A wheelchair arm turns on a large thin bearing, and its hinged boom hangs down through the middle. This part joins the bearing's inner ring to the turntable and is driven at its rim. Heights are from the bearing's top face, on the swivel axis.
- Bearing inner ring: bore 100 mm, z −8 to 0. A lock ring under it takes six M2 screws on radius 48.
- Turntable: underside at z 19, eight M3 screws on radius 58. Its 91.95 mm spigot reaches 1.5 mm down into this part's bore and centres it.
- Pinion: 28 teeth, module 1, axis 77 mm away, teeth from z 11 to 18.
- Clear way for the boom: 92 mm.
- Fixed guard ring round it: bore 111 mm up to z 6, 129.4 mm above that.
- A hardened 4 mm pin must reach out to radius 62 at z 8.5, as end stop and sensor target.
- Drive torque up to 8.5 N m; tilt 16 N m.
- Yearly need: 10.

A centre distance of 77 mm with a 28-tooth pinion leaves 126 teeth for the hub. Cut straight into its rim, they save a separate gear and its screws. At 8.5 N m the teeth carry 8.5 / 0.063 = 135 N, or 19 N per mm over the 7 mm in mesh.

I take 7075, because the wall inside the bearing is only 4 mm and must still hold M2 threads. Bearing seat, bore and gear blank are turned in one chucking, so the teeth run true to the bearing. Then it is hobbed and drilled.

The seat is 7.8 mm long in an 8 mm ring, so the lock ring clamps the bearing and not the hub. A 104 mm shoulder bears on the ring's top and goes on as the neck, inside the guard's 111 mm. The stop pin has a reamed hole through this neck, where the wall is 6 mm. The toothed rim is 8 mm thick and takes the turntable's threads right through.

The part in FreeCAD (millimetres):

```python
"""Swivel hub. Hollow, for the hinged boom"""

import FreeCAD as App
import Part
from FreeCAD import Vector
from math import acos, cos, degrees, pi, radians, sin, tan

PITCH = {2: 0.4, 2.5: 0.45, 3: 0.5, 4: 0.7, 5: 0.8, 6: 1, 16: 1.5, 20: 1.5}
FOOT_Z = 87
PLATE_Z = FOOT_Z + 510
TABLE_Z = PLATE_Z + 30
TABLE_T = 11
TABLE_SCREW_R = 58
TABLE_ANGLES = [22.5 + 45 * k for k in range(8)]
SWIVEL_BEARING, HUB_BORE, LOCK_SCREW_R, LOCK_ANGLES = (100, 116, 8), 92, 48, range(0, 360, 60)  # crossed roller ring
HUB_TEETH = 126
SWIVEL_FACE = 8
HUB_PIN = (4, 16)
HUB_PIN_Z = 8.5
NIP = 0.2
UP = Vector(0, 0, 1)
DOWN = Vector(0, 0, -1)


def polar(r, angle, z=0):
    return Vector(r * cos(radians(angle)), r * sin(radians(angle)), z)


def turned(profile):
    """Revolves a half section (diameter, z) about z."""
    points = [Vector(d / 2, 0, z) for d, z in profile]
    return Part.Face(Part.makePolygon(points + points[:1])).revolve(Vector(0, 0, 0), UP, 360)


def holes(places, way, d, depth, tap=False, through=True):
    """Drilled holes. A blind thread has three pitches of core hole under it."""
    drills = [Part.makeCylinder(d / 2, depth, place, way) for place in places]
    if tap and not through:
        core = (d - PITCH[d]) / 2
        drills += [Part.makeCylinder(core, depth + 3 * PITCH[d], place, way) for place in places]
    return drills


def tooth_gap(module, teeth, angle, backlash, z, beyond=1.1):
    """The gap between two involute teeth, about the x axis."""
    r, over, root = module * teeth / 2, module * (teeth / 2 + beyond), module * (teeth / 2 - 1.25)
    base = r * cos(radians(angle))

    def involute(radius):
        return tan(acos(base / radius)) - acos(base / radius)

    def half(radius):
        return degrees((pi * module / 2 + backlash) / (2 * r) - involute(r) + involute(radius))

    rise, fall = ([polar(radius, side * half(radius), z) for radius in (root, r, over)] for side in (-1, 1))
    return Part.Face(Part.Wire([
        Part.Arc(*rise).toShape(),
        Part.Arc(rise[2], Vector(over, 0, z), fall[2]).toShape(),
        Part.Arc(*fall[::-1]).toShape(),
        Part.LineSegment(fall[0], rise[0]).toShape(),
    ]))


def hobbed(blank, module, teeth, z0, z1, angle=20, backlash=0.08):
    """Cuts the tooth gaps into a turned blank; a tooth points along x."""
    z0, z1 = z0 - 0.2, z1 + 0.2
    gap = tooth_gap(module, teeth, angle, backlash, z0).extrude(Vector(0, 0, z1 - z0))
    return blank.cut([gap.rotated(Vector(0, 0, 0), UP, 360 * (k + 0.5) / teeth) for k in range(teeth)])


def ring_of(r, angles, z):
    return [polar(r, a, z) for a in angles]


HUB_TOP = TABLE_Z - TABLE_T - PLATE_Z
HUB_END = NIP - SWIVEL_BEARING[2]
SWIVEL_HUB = [(HUB_BORE, HUB_END), (99, HUB_END), (100, HUB_END + 0.5), (100, 0), (104, 0),
              (104, HUB_TOP - SWIVEL_FACE), (HUB_TEETH + 2, HUB_TOP - SWIVEL_FACE), (HUB_TEETH + 2, HUB_TOP), (HUB_BORE + 1, HUB_TOP), (HUB_BORE, HUB_TOP - 0.5)]

hub = turned(SWIVEL_HUB)
hub = hobbed(hub, 1, HUB_TEETH, HUB_TOP - SWIVEL_FACE, HUB_TOP)
hub = hub.cut(holes(ring_of(TABLE_SCREW_R, TABLE_ANGLES, HUB_TOP), DOWN, 3, SWIVEL_FACE + 1, tap=True))
hub = hub.cut(holes(ring_of(LOCK_SCREW_R, LOCK_ANGLES, HUB_END), UP, 2, 6, tap=True, through=False))
hub = hub.cut(holes([Vector(0, -53, HUB_PIN_Z)], Vector(0, 1, 0), HUB_PIN[0] - 0.02, 7.2))

result = hub.removeSplitter()
Part.show(result)
```
